Please design a small spacer for the backrest drive of a hospital trolley. The drive's eye is 30 mm wide and turns on a plain 12 mm bolt. The bolt runs between two steel lugs whose inner faces are 50 mm apart, with 12.3 mm holes.

One spacer goes on each side of the eye to keep it in the middle. The eye must still turn freely, with about 0.5 mm of play on each side. The spacers carry no part of the drive's push, only light side contact. They should not reach beyond the eye's 28 mm outside diameter.

The joint is under the backrest, where damp cloths reach it, and it is not greased. Quantity: 400 a year.

Only the length really matters here. The gap on each side is (50 − 30) / 2 = 10 mm, so a 9.5 mm spacer leaves the wanted 0.5 mm.

I saw it from 6061-T6 aluminium tube, 16 mm outside and 13 mm inside, and tumble it to take off the saw's burrs. Bare aluminium does not rust in damp, so there is no coating to wear off on the turning eye or to change the length.

The 13 mm bore slides easily over the 12 mm bolt. The ring's end bears on solid steel around the lug's 12.3 mm hole and cannot slip into it. At 16 mm outside, it stays well within the eye's 28 mm. A 1.5 mm wall is enough, because the spacer only guides the eye.

The model, in FreeCAD:

```python
"""Eye spacer."""

import FreeCAD as App
import Part
from FreeCAD import Vector

FLAT_W = 50
PLAY = 0.5
EYE_W = 30
SPACER_D, SPACER_BORE, EYE_SPACER_L = 16, 13, (FLAT_W - EYE_W) / 2 - PLAY

origin = Vector(0, 0, 0)
axis = Vector(0, 1, 0)

outer = Part.makeCylinder(SPACER_D / 2, EYE_SPACER_L / 2, origin, axis)
bore = Part.makeCylinder(SPACER_BORE / 2, EYE_SPACER_L / 2, origin, axis)
half = outer.cut(bore)

result = half.fuse(half.mirror(origin, axis))
Part.show(result)
```
